Background: a toy robot's white body has a contrasting cover across the back of its shoulders, round the neck. It is for looks and carries no more than a child's grip.

Requirements, measured from the neck axis, heights from the floor, back +y:
- Fill a recess 2.3 mm deep in the body and carry on its round surface: radius 36.5 at z = 115.5, 32.2 at 120.4, 26 at the flat top, z = 125.5.
- The recess starts at z = 111.4, where it is 24 wide, and spreads to 61 at z = 121.
- At y = 0, beside the neck, the cover ends against the chest's cover, the bib.
- A 45 mm neck turns through it and must not rub.
- Two 2.3 mm screws come from inside the body at (±11, 115.4). Their seats end at y = 26.6, and 4.7 mm of thread stands beyond.
- No fastener may show.
- 100,000 a year, coloured without paint.

A thin cover in its own colour, with hidden screws, suits moulded ABS. Pigment in the plastic replaces paint, and the mould only has to open and shut.

The wall is 2 mm, which leaves 0.3 mm under it in the recess, so the cover beds on its bosses and not on a high spot of the shell. The outer surface follows the body's curve, so the joint is only a fine line.

Two 4.8 mm bosses reach forward to the seats at y = 26.6. Their holes are 5.4 mm deep, so the 4.7 mm of thread ends before the bottom and cannot push a mark through the skin.

The neck opening is a half circle of 22.8 mm radius, 0.3 mm clear of the neck all round.

The model, in FreeCAD:

```python
"""Yoke."""

import math
import FreeCAD as App
import Part
from FreeCAD import Vector

COVER_WALL = 2
DRAFT = 0.6
PILOT_D = 1.84
BOSS_D = 4.8
EGG = ((44.4, 33), (46, 37), (48.3, 43.5), (50.2, 52), (51, 62), (51, 70), (50.2, 81), (47.6, 94), (42.6, 106), (36.5, 115.5), (32.2, 120.4), (26, 125.5), (21.5, 128.3))  # radius, height
TORSO_TOP = 125.5
BIB_FOOT = 12
YOKE_BOTTOM, YOKE_EDGE = 112, ((30.3, 121), (28.5, 131))
RECESS = 2.3
YOKE_SCREW, YOKE_BOSS_Y = (11, 115.4), 26.6
NECK_D = 45
X, Y, Z = Vector(1, 0, 0), Vector(0, 1, 0), Vector(0, 0, 1)
SIDES = (1, -1)


def tan(degrees):
    return math.tan(math.radians(degrees))


def pairs(*points):
    return [(side * x, z) for x, z in points for side in SIDES]


def post(at, way, d, length, draft=DRAFT):
    """A round boss or core pin: d across at its free end, growing with the draft toward its root."""
    return Part.makeCone(d / 2, d / 2 + length * tan(draft), length, at, way)


def pilot(at, way, length, d=PILOT_D):
    """The cored hole for a thread-forming screw, narrowing from its mouth."""
    return post(at, way, d, length, -DRAFT)


def within(skin, features):
    """Bosses and ribs, cut off where they would break through the skin."""
    return [solid for feature in features for solid in feature.common(skin).Solids]


def spline(points):
    curve = Part.BSplineCurve()
    curve.interpolate(points)
    return curve


def set_in(points, inset):
    """Points of a rising curve (x, height), moved square to it toward the middle."""
    curve = spline([Vector(x, 0, z) for x, z in points])
    edge, length = curve.toShape(), curve.length()
    line = []
    for k in range(25):
        u = curve.parameterAtDistance(length * k / 24, curve.FirstParameter)
        line.append(edge.valueAt(u) + edge.tangentAt(u).cross(Y) * inset)
    return line


NECK_SEAT = TORSO_TOP - RECESS


def level(top, bottom):
    """The room between two heights, closing in from the seam by the draft."""
    near, far = -1, 69
    outline = Part.makePolygon([
        Vector(-70, near, bottom + near * tan(DRAFT)),
        Vector(-70, far, bottom + far * tan(DRAFT)),
        Vector(-70, far, top - far * tan(DRAFT)),
        Vector(-70, near, top - near * tan(DRAFT)),
        Vector(-70, near, bottom + near * tan(DRAFT)),
    ])
    return Part.Face(outline).extrude(X * 140)


def egg(inset, top, bottom):
    """The rear half of the torso's egg, that far under its skin."""
    line = set_in(EGG, inset)
    corners = [line[-1], Vector(0, 0, line[-1].z), Vector(0, 0, line[0].z), line[0]]
    edges = [spline(line).toShape()]
    edges += [Part.makeLine(a, b) for a, b in zip(corners, corners[1:])]
    half = Part.Face(Part.Wire(edges)).revolve(Vector(0, 0, 0), Z, 180)
    return half.common(level(top, bottom))


def bib_field():
    """The outline of the yoke, drawn through the torso."""
    outlines = []
    for y, out in ((-1, 0), (60, 61 * tan(DRAFT))):
        left = [Vector(x + out, y, z) for x, z in YOKE_EDGE]
        right = [Vector(-p.x, y, p.z) for p in left]
        foot, rise = Vector(BIB_FOOT, y, YOKE_BOTTOM - out), (left[1] - left[0]).normalize()
        reach = (left[0].x - foot.x, left[0].z - foot.z)
        flanks = []
        for hand, line in zip(SIDES, (left, right)):
            start, up = Vector(hand * foot.x, y, foot.z), Vector(hand * rise.x, 0, rise.z)
            curve = Part.BezierCurve()
            curve.setPoles([start, start + X * (hand * 0.7 * reach[0]), line[0] - up * (0.7 * reach[1]), line[0]])
            flanks.append([curve.toShape(), spline(line).toShape()])
        bottom = Part.makeLine(foot - X * (2 * BIB_FOOT), foot)
        top = Part.makeLine(left[-1], right[-1])
        outlines.append(Part.Wire([bottom] + flanks[0] + [top] + flanks[1][::-1]))
    return Part.makeLoft(outlines, True, True)


def yoke_cups(d, start):
    return [post(Vector(x, start, z), Y, d, 14) for x, z in pairs(YOKE_SCREW)]


def collar_hole():
    """Round behind the neck."""
    return Part.makeCylinder(NECK_D / 2 + 0.3, 40, Vector(0, 0, NECK_SEAT - 4))


yoke = egg(0, TORSO_TOP, 100)
yoke = yoke.cut(egg(COVER_WALL, TORSO_TOP - COVER_WALL, 99))
yoke = yoke.common(bib_field())
yoke = yoke.fuse(within(egg(0.8, TORSO_TOP - 0.8, 98), yoke_cups(BOSS_D, YOKE_BOSS_Y))).removeSplitter()
yoke = yoke.cut(collar_hole())
for x, z in pairs(YOKE_SCREW):
    yoke = yoke.cut(pilot(Vector(x, YOKE_BOSS_Y, z), Y, 5.4))

result = yoke
Part.show(result)
```
